At the lower end of a small damper, an O-ring of 3 mm bore and 1.5 mm cord seals a sliding 3 mm rod. It lies at the bottom of a 5.5 mm bore, 4 mm deep, in the end of an acetal body 13 mm across, chamfered to 12.4 mm at its end face. The part wanted here closes that bore, keeps the ring in and takes the blow of a 7 mm rubber washer on the rod when the suspension bottoms, up to 165 N. A coil spring of 15 mm inside diameter surrounds it, the spring's preload rings, of 13.25 mm bore, are slipped over it once it is fitted, and every millimetre it stands out of the body costs a millimetre of stroke. The rover works in damp and dust, and production needs 80 a year.

The blow pushes the cap into the body, so it needs a broad shoulder more than a strong fastening. A 12.5 mm flange covers the whole end of the body: 165 N over about 97 mm² is 1.7 MPa on the acetal. The preload rings pass over it with 0.75 mm to spare on the diameter.

A short knurled spigot holds it in place. At 5.56 mm it is 0.06 mm over the bore and bites into the plastic, with a tapered nose to start it straight. It reaches 2.1 mm in, which leaves 1.9 mm for the 1.5 mm O-ring, so the ring is kept in without being crushed endways.

The rod passes through a 3.1 mm hole. The flange is 2.5 mm thick, and that much stroke is given up.

I turn it from 6061-T6 bar in one clamping and anodise it black against the damp.

The part in FreeCAD (millimetres):

```python
"""Seal cap. z runs down the damper from the middle of its upper eye, so the flange, lowest in use, is uppermost here; the body ends at z = 54.3."""

import FreeCAD as App
import Part
from FreeCAD import Vector

SEAL_FLOOR = 50.3
BODY_END = 54.3
SEAL_END = 56.8
Z = Vector(0, 0, 1)


def spin(corners):
    """Revolves a sketch of (radius, height) corners."""
    points = [Vector(r, 0, z) for r, z in corners]
    face = Part.Face(Part.makePolygon(points + points[:1]))
    return face.revolve(Vector(0, 0, 0), Z, 360)


def shaft(steps):
    """The sketch of a solid of revolution from its outside, as (diameter, height) pairs."""
    return [(0, steps[0][1]), *((d / 2, z) for d, z in steps), (0, steps[-1][1])]


def bore(shape, d):
    """A hole right through, along the z axis."""
    return shape.cut(Part.makeCylinder(d / 2, 400, Vector(0, 0, -200), Z))


ROD_HOLE = 3.1
SEAL_BORE = 5.5
SEAL_CAP = [(5.1, SEAL_FLOOR + 1.9), (SEAL_BORE + 0.06, SEAL_FLOOR + 2.3), (SEAL_BORE + 0.06, BODY_END), (12.5, BODY_END), (12.5, SEAL_END)]

cap = spin(shaft(SEAL_CAP))
cap = bore(cap, ROD_HOLE)

result = cap
Part.show(result)
```
